- Holds down the upper end of a coil spring that presses a robot's drive wheel to the floor, and stops the wheel's upward travel.
- Datum: the top face of a fixed upright post, 10 mm in diameter. An M5 stud rises 24 mm from it.
- Spring round the post: 18 mm outside, 14.8 mm inside, 46 mm free, 2.5 N/mm. Its upper end must sit 7 mm below the datum, where it is 33 mm long.
- Its lower end stands in a sliding carrier, in a seat 18.4 mm wide whose floor lies 40 mm below the datum. The bore in that floor is 13 mm wide at its mouth. The carrier must stop after rising 8.5 mm.
- A deck plate lies 9 mm above the datum and goes over the stud later. The spring must stay held with the deck off.
- Load: 33 N at rest, 54 N at the stop, plus knocks.
- Indoors, dry; 400 a year.

One turned aluminium piece does three jobs: cap, spring guide and stop. It is round throughout, so two chuckings finish it.

- The 10.1 mm bore slips over the post for 31.5 mm, until the 9 mm roof meets the post's top.
- The 14 mm sleeve guides the spring with 0.4 mm of room all round. It ends 31.5 mm below the datum, which gives the 8.5 mm of travel.
- The 22 mm head covers the 18 mm spring. Its top lies level with the deck's underside.
- A well 16 mm wide and 5.5 mm deep sinks an M5 nut of 4.7 mm under the deck and admits an 8 mm socket. 3.5 mm of metal stays under the nut.
- With the spring still slack, the retainer stands 13 mm high, and 7.5 mm of stud shows above that web. The nut is fully on before it has to pull.

A weak spot: after its 0.4 mm chamfer the sleeve's end first meets the carrier on a ring only 0.1 mm wide, so it will bed in.

CAD program (build123d, mm):

```python
"""Spring retainer. Caps a post and guides its spring; the sleeve's end stops the carrier. The nut in its well holds the spring, with or without the deck. z = 0 is the sleeve's lower end; the post's top, the brief's datum, lies at z = 31.5."""

from build123d import *

BASE = (Align.CENTER, Align.CENTER, Align.MIN)
TOP = (Align.CENTER, Align.CENTER, Align.MAX)
CLEAR = {3: 3.4, 4: 4.5, 5: 5.5, 6: 6.6}  # ISO 273 clearance holes
WHEEL_D = 125
AXLE_Z = WHEEL_D / 2
MOTOR_SIZE = 60
SHAFT_OFFSET = 10
MOTOR_Z = AXLE_Z + SHAFT_OFFSET
POST_D = 10
RISE = 8.5
SPRING_D = 18
SPRING_SEAT = (SPRING_D + 0.4, 1.5)
RETAINER_D, RETAINER_HEAD, RETAINER_ROOF, RETAINER_SLEEVE, RETAINER_WELL = 22, 16, 9, 14, (16, 5.5)  # the well takes an 8 mm socket
DECK_Z = 150
SPRING_Z = MOTOR_Z + MOTOR_SIZE / 2 - SPRING_SEAT[1]
RETAINER_L = DECK_Z - SPRING_Z - RISE

with BuildPart() as part:
    Cylinder(RETAINER_SLEEVE / 2, RETAINER_L, align=BASE)
    with Locations((0, 0, RETAINER_L)):
        Cylinder(RETAINER_D / 2, RETAINER_HEAD, align=TOP)
        CounterBoreHole(CLEAR[5] / 2, RETAINER_WELL[0] / 2, RETAINER_WELL[1])
    Cylinder(POST_D / 2 + 0.05, RETAINER_L - RETAINER_ROOF, align=BASE, mode=Mode.SUBTRACT)
    rounds = part.edges().filter_by(GeomType.CIRCLE).group_by(Axis.Z)
    chamfer([*rounds[0], rounds[-1].sort_by(SortBy.RADIUS)[-1]], 0.4)

result = part.part
```
